Needed, 200 a year: the part that turns a ball nut into a seat for a forklift's lifting carriage, in a dry hall. Taking the screw's axis as zero and y rearward, the nut enters from below with a 50 mm body and a flange drilled for six M8 on a 65 mm circle, at 0, 45, 135, 180, 225 and 315 degrees; two pads with M10 studs stand on top at (±66, 0) and bring 5.4 kN in all, fixed 50 mm buffers meet the underside there, 12 mm pins at (±113, 0) rise into the carriage and hold the nut against 10 N m, and a switch above (-106, 28) must sense the part. Carriage walls stand at x = ±133 and y = 47, a fixed guard at y = -38.5, and cables hang past at (118, 26).

All the neighbours meet this part from above or below, so a flat plate is enough. S355, 20 mm thick, gives the pads' 16 mm studs full thread and the pins a long press fit. It is laser-cut and tapped, the pins' holes are drilled and reamed to 11.97 mm, since a laser cannot hold a press fit, and the nut's seat is bored, with a chamfer underneath, where the nut enters.

Each pad brings 2.7 kN at 66 mm. If the nut's flange gave no support, the 25 mm of metal left beside the bore would carry 178 N m, or 107 MPa, under a third of the yield.

The plate is 254 mm wide, which leaves 6 mm to each side wall. The two ears differ. The left one reaches back to y = 40, as the switch's target; the right one is cut away behind the pin, so that the cables hang free. Pins pressed in 226 mm apart take the nut's torque with 10 / 0.226 = 44 N each.

The model, in FreeCAD:

```python
"""Nut plate. The left ear is the slack switch's target; the deck's cable passes behind the right one."""

import math
import FreeCAD as App
import Part
from FreeCAD import Vector

SCREW_Y = 340
NUT_D = 50
NUT_PCD = 65
BUFFER_X = 66
NUT_PLATE_T = 20
BRIDGE_FRONT = 305
NUT_PIN_X = 113
NUT_PIN_D = 12
SLACK_SWITCH = (-106, 368)
LEAD_IN, PIN_PRESS = 0.5, 0.03
SIDES, ORIGIN = (-1, 1), [(0, 0)]


def sin(angle):
    return math.sin(math.radians(angle))


def cos(angle):
    return math.cos(math.radians(angle))


def outline(*corners):
    """A face through rounded corners (x, y, radius)."""
    points = [Vector(x, y, 0) for x, y, r in corners]
    arcs = []
    for i, p in enumerate(points):
        r = corners[i][2]
        u = (points[i - 1] - p).normalize()
        v = (points[(i + 1) % len(points)] - p).normalize()
        half = u.getAngle(v) / 2
        tangent = r / math.tan(half)
        middle = p + (u + v).normalize() * (r / math.sin(half) - r)
        arcs.append(Part.Arc(p + u * tangent, middle, p + v * tangent))
    edges = []
    for i, arc in enumerate(arcs):
        edges.append(Part.LineSegment(arcs[i - 1].EndPoint, arc.StartPoint).toShape())
        edges.append(arc.toShape())
    return Part.Face(Part.Wire(edges))


def pierce(shape, points, d):
    """Round holes through the plate."""
    return shape.cut([Part.makeCylinder(d / 2, NUT_PLATE_T + 2, Vector(x, y, -1)) for x, y in points])


def lead_in(shape, at, d):
    """The chamfer at the mouth of a seat."""
    return shape.cut(Part.makeCone(d / 2 + LEAD_IN, d / 2, LEAD_IN, at))


NUT_HOLES = [(NUT_PCD / 2 * cos(a), NUT_PCD / 2 * sin(a)) for a in (0, 45, 135, 180, 225, 315)]
BUFFER_HOLES, NUT_PINS = [(s * BUFFER_X, 0) for s in SIDES], [(s * NUT_PIN_X, 0) for s in SIDES]
BRIDGE_SWITCH = (SLACK_SWITCH[0], SLACK_SWITCH[1] - SCREW_Y)

front, end, rear = BRIDGE_FRONT - SCREW_Y, NUT_PIN_X + 14, BRIDGE_SWITCH[1] + 12
plate = outline((-end, rear, 8), (-end, -14, 10), (-90, front, 20), (90, front, 20), (end, -14, 10), (end, 14, 10), (BUFFER_X, rear - 8, 20), (NUT_D / 2, rear, 20)).extrude(Vector(0, 0, NUT_PLATE_T))
plate = pierce(plate, ORIGIN, NUT_D)
plate = pierce(plate, NUT_HOLES, 8)
plate = pierce(plate, BUFFER_HOLES, 10)
plate = pierce(plate, NUT_PINS, NUT_PIN_D - PIN_PRESS)
plate = lead_in(plate, Vector(0, 0, 0), NUT_D)

result = plate
Part.show(result)
```
